Background: on a light meter's dial, this disc carries the f-numbers. The user slips it by hand for film speed, and friction then keeps it there.

Angles are about the dial's axis, at the middle film setting.

- It turns on a 4 mm shoulder, 1.1 mm high. A spring washer, 5.8 mm across, shares that height and needs 0.3 mm.
- It lies on a disc of 16.7 mm radius. That disc's times, between 14.6 and 16.1 mm radius, must stay partly visible, above all from −48° to 92°.
- Film-speed marks below, between 8.6 and 10.3 mm radius, are read at 112, 232 and 352°.
- F-numbers are read against a window edge at 17 mm radius: 15 marks, 10° apart, from 105° to 245°.
- Two knurled pins are pressed in at 52°: a 1.6 mm finger stud at 8.7 mm radius and a 1.2 mm stop rivet at 5.2 mm.
- Quantity: 10,000 a year.

The f-numbers must reach the rim, yet the times below must show. So the disc is 12 mm in radius, with a lobe out to 16.7 mm from 93° to 251° only. The lobe holds the 15 ticks next to the window. The price is that it covers the times beyond 92°, and more of them when the disc is slipped one way.

The 1.1 mm shoulder less 0.3 mm for the washer sets the thickness at 0.8 mm. The bore is 4.12 mm, so the disc turns freely and only the washer brakes it.

Three ports, 40° wide between 6.3 and 10.5 mm radius, show the film speeds, each with an index tick outside it. The washer reaches only 2.9 mm, well inside them. The pins sit in the web between two ports, in holes 0.06 mm under size for the press fit.

I stamp it from aluminium 5052-H32, then engrave it. Outer corners are rounded 0.8 mm for the fingers.

The model, in CadQuery:

```python
"""Aperture disc."""

import math
import cadquery as cq

MARK_DEEP = 0.2
DIAL_R = 16.7
DISC_R = 12
STOP_ANGLE = 10
APERTURE_T = 0.8
LOBE, PORT_ANGLES, PORT_R, PORT_SPAN = (93, 251), (112, 232, 352), (6.3, 10.5), 40
STUD_ANGLE = 52
STUD_R = 8.7
STUD_D = 1.6
RIVET_R = 5.2
RIVET_D = 1.2
SHOULDER_D = 4
SCALE_START = 225


def polar(r, angle):
    return r * math.cos(math.radians(angle)), r * math.sin(math.radians(angle))


def sector(r0, r1, a0, a1):
    middle = (a0 + a1) / 2
    return (
        cq.Workplane("XY")
        .moveTo(*polar(r0, a0))
        .lineTo(*polar(r1, a0))
        .threePointArc(polar(r1, middle), polar(r1, a1))
        .lineTo(*polar(r0, a1))
        .threePointArc(polar(r0, middle), polar(r0, a0))
        .close()
        .extrude(APERTURE_T)
    )


def engrave(r0, r1, first, count, step, z):
    """V-grooves of 90 degrees, each from one radius to another."""
    return (
        cq.Workplane("XY", origin=(0, 0, z))
        .polarArray((r0 + r1) / 2, first, step, count, fill=False)
        .slot2D(r1 - r0 + 2 * MARK_DEEP, 2 * MARK_DEEP)
        .extrude(-0.9 * MARK_DEEP, taper=45)
    )


APERTURE_TICKS = [(15.4, 16.3, SCALE_START - 12 * STOP_ANGLE, 15, STOP_ANGLE), (10.9, 11.6, PORT_ANGLES[0], 3, 120)]

disc = (
    cq.Workplane("XY")
    .circle(DISC_R)
    .extrude(APERTURE_T)
    .union(sector(DISC_R - 1, DIAL_R, *LOBE))
    .edges("|Z")
    .filter(lambda e: abs(e.Center().y) > 1)
    .fillet(0.8)
)

disc = disc.cut(cq.Workplane("XY").circle(SHOULDER_D / 2 + 0.06).extrude(APERTURE_T))
for a in PORT_ANGLES:
    disc = disc.cut(sector(*PORT_R, a - PORT_SPAN / 2, a + PORT_SPAN / 2).edges("|Z").fillet(0.4))
for r, d in ((STUD_R, STUD_D), (RIVET_R, RIVET_D)):
    disc = disc.cut(cq.Workplane("XY").center(*polar(r, STUD_ANGLE)).circle(d / 2 - 0.03).extrude(APERTURE_T))

for ring in APERTURE_TICKS:
    disc = disc.cut(engrave(*ring, APERTURE_T))

result = disc
```
